First reduction of a small toy drive: this gear takes the turn from a horizontal motor to the upright gear shafts. Height 0 is the motor's axis, which crosses the gear's own vertical axis.

- Motor pinion: acetal, 10 teeth, module 0.5, 20°, tip radius 3.08, root radius 2.03. It lies 6.5 to 10.5 mm from the gear's axis; the motor shaft ends at 3.5 mm. Reduction 3:1.
- Next wheel: acetal, 40 teeth, module 0.5, 20°, tip radius 10.35, root radius 9.23, at 12.43 mm centres, height −2.5 to −0.5. Reduction 4:1.
- The gear runs on a fixed 2 mm steel pin, between a boss at height −3.0 and one at 4.75.
- About 2,100 rpm; 1 mN m running, 4.5 mN m stalled.
- Greased, indoors, and it should run quietly.
- 100,000 a year.

The axes cross at right angles, so the motor side needs face teeth. A crown gear suits a cheap motor, because its pinion may sit a little further in or out without upsetting the mesh. The ratios fix the counts: 30 face teeth for 3:1, and a 10-tooth pinion below for 4:1.

The face teeth stand under a disc of 17.6 mm and cover radii from 7.35 to 8.55 mm, well inside the motor pinion's length. Tips and roots clear that pinion by about 0.22 mm. The gear's own pinion has a tip radius of 3.08 mm, so it passes the motor shaft's end with 0.4 mm to spare. Stalled, it pushes the next wheel with 4.5/2.5 = 1.8 N.

I mould it in PA6, because unlike plastics run more quietly together and both mating gears are acetal. Both toothings point down and draw along the axis, so one mould half forms them concentric. The bore is 2.1 mm, and the gear has 0.25 mm of end float between the bosses.

The part in CadQuery (millimetres):

```python
"""Crown gear. The motor's axis lies at z = 0."""

import math
import cadquery as cq


def tan(degrees):
    return math.tan(math.radians(degrees))


def polar(radius, degrees):
    return radius * math.cos(math.radians(degrees)), radius * math.sin(math.radians(degrees))


PLAY = 0.15  # how far the face teeth run up into the disc
MODULE, PRESSURE, SHIFT, BACKLASH = 0.5, 20, 0.3, 0.1
PINION_T = 10
CROWN_T = 30
RUNNING = 2.1
SPUR_Z = 29
MOTOR_Z = 31.5
CROWN_ROOT, CROWN_TIP, CROWN_DISC = 3.3, 2.25, 1.3  # roots and tips of the face teeth, above the motor's axis; thickness of the disc


def involute(angle):
    return math.tan(angle) - angle


def flank(count, shift, module, addendum=1.0):
    """One side of an involute tooth, as (radius, angle from the tooth's middle), from root to tip."""
    pitch, pressure = module * count / 2, math.radians(PRESSURE)
    base, root, tip = pitch * math.cos(pressure), pitch - module * (1.25 - shift), pitch + module * (addendum + shift)
    half = (math.pi * module / 2 + 2 * shift * module * tan(PRESSURE) - BACKLASH / 2) / (2 * pitch) + involute(pressure)
    curve = [(r, half - involute(math.acos(base / r))) for r in (base, 0.6 * base + 0.4 * tip, tip)]
    return [(root, half), *curve]


def toothed(count, points, z=0):
    """A wheel's outline from one flank."""
    outline = cq.Workplane("XY", origin=(0, 0, z))
    for k in range(count):
        up, down = ([polar(r, 360 * k / count + way * math.degrees(a)) for r, a in points] for way in (-1, 1))
        outline = outline.lineTo(*up[0]) if k else outline.moveTo(*up[0])
        outline = (
            outline.lineTo(*up[1])
            .threePointArc(up[2], up[3])
            .lineTo(*down[3])
            .threePointArc(down[2], down[1])
            .lineTo(*down[0])
        )
    return outline.close()


def spur_teeth(count, z0, z1):
    return toothed(count, flank(count, SHIFT, MODULE, 0.85), z0).extrude(z1 - z0)


def crown_teeth(count):
    """Face teeth for the pinion, whose axis lies in z = 0: at each radius, the rack that meshes with it there."""
    pressure, pitch, rims = math.radians(PRESSURE), MODULE * PINION_T / 2, []
    half = (math.pi / 2 + 2 * SHIFT * tan(PRESSURE)) / PINION_T + involute(pressure)
    for share in (0.98, 1.06, 1.14):
        radius, rolling = share * MODULE * count / 2, share * pitch
        angle = math.acos(math.cos(pressure) / share)
        wide = [
            math.pi * radius / count - rolling * (half - involute(angle)) - BACKLASH / 4 + (z - rolling) * math.tan(angle)
            for z in (CROWN_TIP, CROWN_ROOT + PLAY)
        ]
        rims.append(cq.Wire.makePolygon([
            cq.Vector(radius, -wide[0], CROWN_TIP),
            cq.Vector(radius, wide[0], CROWN_TIP),
            cq.Vector(radius, wide[1], CROWN_ROOT + PLAY),
            cq.Vector(radius, -wide[1], CROWN_ROOT + PLAY),
        ], close=True))
    tooth = cq.Solid.makeLoft(rims, True)
    return cq.Workplane("XY").newObject(
        [tooth.rotate(cq.Vector(0, 0, 0), cq.Vector(0, 0, 1), 360 * k / count) for k in range(count)]
    )


def bore(d, z0, z1, lead=0.3):
    """A shaft's hole with a lead-in at its lower end."""
    return (
        cq.Workplane("XZ")
        .polyline([(0, z0 - 1), (d / 2 + lead, z0 - 1), (d / 2 + lead, z0), (d / 2, z0 + lead), (d / 2, z1 + 1), (0, z1 + 1)])
        .close()
        .revolve(360, (0, 0, 0), (0, 1, 0))
    )


low = SPUR_Z - 0.4 - MOTOR_Z
result = (
    cq.Workplane("XY", origin=(0, 0, CROWN_ROOT))
    .circle((MODULE * CROWN_T + 2.6) / 2)
    .extrude(CROWN_DISC)
    .union(crown_teeth(CROWN_T))
    .union(spur_teeth(PINION_T, low, CROWN_ROOT))
    .cut(bore(RUNNING, low, CROWN_ROOT + CROWN_DISC, 0.2))
)
```
